Two 6 mm steel plates form the gearbox frame of a small exercise machine. They must stand 19 mm apart, parallel, and in line with each other, since each holds one bearing of the same shaft. Please design the pillar that goes between them; there are four per machine, 600 a year.

Each plate has a round seat at every pillar, 2.5 mm deep, with an M4 countersunk screw, 12 mm long, coming through from outside. The lower plate's seats are 7 mm across. In the upper plate two are 7 mm and two are 7.5 mm, so that only two pillars locate it.

The drive's push on the patient's hand forces the plates sideways against each other with about 470 N in all. The nearest neighbour, a motor, is 6.4 mm from a pillar's centre. The inside is dry and closed.

One pillar has to set the distance and the alignment, so I give both ends the same form and it cannot go in upside down. It is sawn from 10 mm hexagon aluminium bar and turned in a collet. The hexagon leaves flats for a spanner while the screws are tightened, and its corners reach 5.8 mm from the centre, clear of the motor.

The shoulders are 19 mm apart and carry the plates. Beyond each stands a spigot of 6.97 mm, 2 mm long. It fits the 7 mm seats with 0.03 mm of play and stops 0.5 mm short of their floor, so the shoulder always seats first. The spigots take the sideways push and not the screws. Their ends have a 0.4 mm chamfer to find the seat.

A 4 mm thread runs right through. Each screw reaches 8 mm into it, twice its diameter.

CAD program (OpenSCAD, mm):

```openscad
// Spacer.

$fn = 96;

EDGE = 0.4;  // chamfer on the spigots' ends
GAP = 19;
SPACER_AF = 10;
SPIGOT_D = 7;
SPIGOT_L = 2;
SPIGOT_PLAY = 0.03;
SPIGOT_R = (SPIGOT_D - SPIGOT_PLAY) / 2;
SPACER_R = SPACER_AF / sqrt(3);

eps = 0.01;

module spigots() {
    length = GAP + 2 * SPIGOT_L;
    translate([0, 0, GAP / 2])
        hull() {
            cylinder(r = SPIGOT_R, h = length - 2 * EDGE, center = true);
            cylinder(r = SPIGOT_R - EDGE, h = length, center = true);
        }
}

difference() {
    union() {
        cylinder(r = SPACER_R, h = GAP, $fn = 6);
        spigots();
    }
    translate([0, 0, -SPIGOT_L - eps])
        cylinder(r = 2, h = GAP + 2 * SPIGOT_L + 2 * eps);
}
```
